- Lid for a round pan in which two flat cables wind and unwind as a wheel is steered.
- Datum: steering axis at (0, 0); the pan's rim is the seat.
- Pan: 83 inside and 86.2 outside. The cables stand on edge in it, 6.3 high in a depth of 6.6.
- A reel, 39 in diameter, turns in the middle through ±90°. Its top lies 0.3 below the rim.
- The cables leave the pan through a rubber grip between x = -48 and -54, which must be covered too.
- Bosses for 2.9 mm tapping screws: (0, ±45.5) and (-45.5, ±6).
- The cables must neither climb out nor catch.
- Free height above the rim, when the rear axle tilts by 3°: up to the deck 3.4 at the pan's outboard edge (+X), 5.7 over the middle and the screws at y = ±45.5, and 8 over those at x = -45.5. Over the rear left pan the heads of a lidar's screws leave 2.4, and its lead, 3 thick, leaves 1.9 near the middle. Indoors, no outside load.
- Number needed: 1,600 a year.

The cover only has to keep the cables standing in their pan, while their edges and the reel may brush along it. Acetal slides well, insulates and needs no finish. A flat sheet of 1.5 mm is enough, as no load acts on it, and it takes little of the height above. Under the lidar's lead 0.4 is left; if the lead sags onto the sheet it isn't pinched, as the deck stays 4 above. The screws' heads, 2.4 high, end 3.9 above the rim, where at least 5.7 is free.

It is laser cut, which needs no tool and gives the outline and holes in one pass. The disc matches the pan's outside of 86.2. Two ears reach out to the screws at y = ±45.5. A tongue 23 wide runs to x = -55.5, over the grip, so the cables are also held down where they leave. Its two screws sit on both sides of the exit.

The holes are 3.4 for 2.9 mm screws, which allows for scatter in the pan. The middle stays closed.

CAD program (CadQuery, mm):

```python
"""Pan cover."""

import math
import cadquery as cq

SIDES = (1, -1)
LID_WALL = 1.6
POWER_RIBBON_T = 1.6
SIGNAL_RIBBON_T = 1.2
RIBBONS_T = POWER_RIBBON_T + SIGNAL_RIBBON_T
PAN_BORE = 83
PAN_COVER_T = 1.5
LIP_R = 4.4
GRIP_L = 6
CLEAR = {2.5: 2.9, 3: 3.4, 4: 4.5, 5: 5.5, 6: 6.6}


def rounded(width, height, radius, thickness, at=(0, 0)):
    return cq.Workplane("XY").center(*at).rect(width, height).extrude(thickness).edges("|Z").fillet(radius)


PAN_R = PAN_BORE / 2 + LID_WALL
LIP_Y = LIP_R + RIBBONS_T / 2 + 0.2
PAN_LIP_X = math.sqrt((PAN_BORE / 2 + LIP_R) ** 2 - LIP_Y ** 2)  # along X, from the axis to the centres of the round lips, between which the cables leave the pan
PAN_GRIP_X = -PAN_LIP_X - GRIP_L / 2 - 2.5
PAN_SCREWS = [(x, side * y) for x, y in ((-PAN_LIP_X, LIP_Y), (0, PAN_BORE / 2 + 4)) for side in SIDES]


def make_pan_cover():
    return (
        cq.Workplane("XY")
        .circle(PAN_R)
        .extrude(PAN_COVER_T)
        .union(rounded(11, 2 * PAN_SCREWS[2][1] + 11, 5, PAN_COVER_T))
        .union(rounded(-PAN_GRIP_X + GRIP_L / 2 + 1.5, 2 * LIP_Y + 11, 4, PAN_COVER_T, ((PAN_GRIP_X - GRIP_L / 2 - 1.5) / 2, 0)))
        .faces(">Z")
        .workplane(origin=(0, 0, PAN_COVER_T))
        .pushPoints(PAN_SCREWS)
        .hole(CLEAR[3])
    )


result = make_pan_cover()
```
